An arm inside a cat toy follows a ring-shaped cam on this roller. Distances are along the arm, from its pivot.

The axle is glass-filled nylon, 5.5 mm in diameter, with a groove for grease along each side, 12.9 mm long and 1.4 mm wide. It is free from 56.7 mm, where a 7.6 mm collar ends, to 71.5 mm, where an 8 mm socket is fitted afterwards. The cam's edge, 1.8 mm wide, lies 4.5 mm below the axle's centre line. As the arm swings through 20 degrees, the contact moves from 60 to 65 mm. At times a fixed rail, 2.2 mm wide, presses from above at 58 to 60 mm.

Normally the roller carries about 0.14 N at some 700 rpm. If someone tugs the mouse, the rail pushes with about 70 N, briefly. It has to start rolling under the light load, with hair and dust about. One per toy, 100,000 a year.

The cam lies 4.5 mm from the axle's centre, so the roller is 9 mm across. What remains to choose is how it runs.

Only the cam's grip under 0.14 N turns it, so friction in the bore must be low. Greased acetal slides well on glass-filled nylon and is moulded to size. The grease must fill only the axle's grooves, not the whole bore. At a friction coefficient of 0.2, the cam turns the roller with 0.14 x 0.2 x 4.5 = 0.13 N mm. Common grease yields at some 300 Pa: over the whole bore, about 250 mm², it would resist with 0.2 N mm, and the roller would skid. Over the two grooves, 36 mm², it resists with 0.03 N mm, and sliding on the axle adds about 0.04 N mm. The bore is 5.7 mm at the middle, 0.2 mm wider than the axle, and opens toward both ends. That leaves a wall of 1.65 mm at the middle, and about 1.5 mm under the rail for the rare 70 N.

It is 14.4 mm long in a 14.8 mm gap. The collar and the socket hold it with 0.4 mm of float, and it covers every contact point from 57 to 71 mm without a separate spacer.

The outside falls away from the middle by 0.6 degrees to each side. This is the draft for a mould that parts at the crown, and it takes under 0.1 mm off the radius at the ends. Both mouths of the bore are chamfered for assembly.

CAD program (FreeCAD, mm):

```python
"""Roller, along z about its middle, which lies 64.1 mm from the arm's pivot."""

from math import radians, tan
import FreeCAD as App
import Part
from FreeCAD import Vector

FINE_DRAFT = 0.6  # outside and bore
AXLE_D = 5.5
ROLLER_D = 9
ROLLER_L = 14.4


def peg(d, z0, z1, draft):
    """A round boss or hole, d across at z0, that narrows toward z1."""
    far = d - 2 * abs(z1 - z0) * tan(radians(draft))
    return Part.makeCone(d / 2, far / 2, abs(z1 - z0), Vector(0, 0, z0), Vector(0, 0, z1 - z0))


def lead_in(d, z, way, size=0.4):
    """Chamfers the mouth of a hole that goes from z up (1) or down (-1)."""
    return peg(d + 2 * size, z, z + way * 1.5 * size, 45)


lower, upper = [peg(ROLLER_D, 0, end, FINE_DRAFT) for end in (-ROLLER_L / 2, ROLLER_L / 2)]
roller = lower.fuse(upper).removeSplitter()
for end in (-ROLLER_L / 2, ROLLER_L / 2):
    roller = roller.cut(peg(AXLE_D + 0.2 + ROLLER_L * tan(radians(FINE_DRAFT)), end, 0, FINE_DRAFT))
    roller = roller.cut(lead_in(AXLE_D + 0.35, end, -1 if end > 0 else 1, 0.3))

result = roller.removeSplitter()
Part.show(result)
```
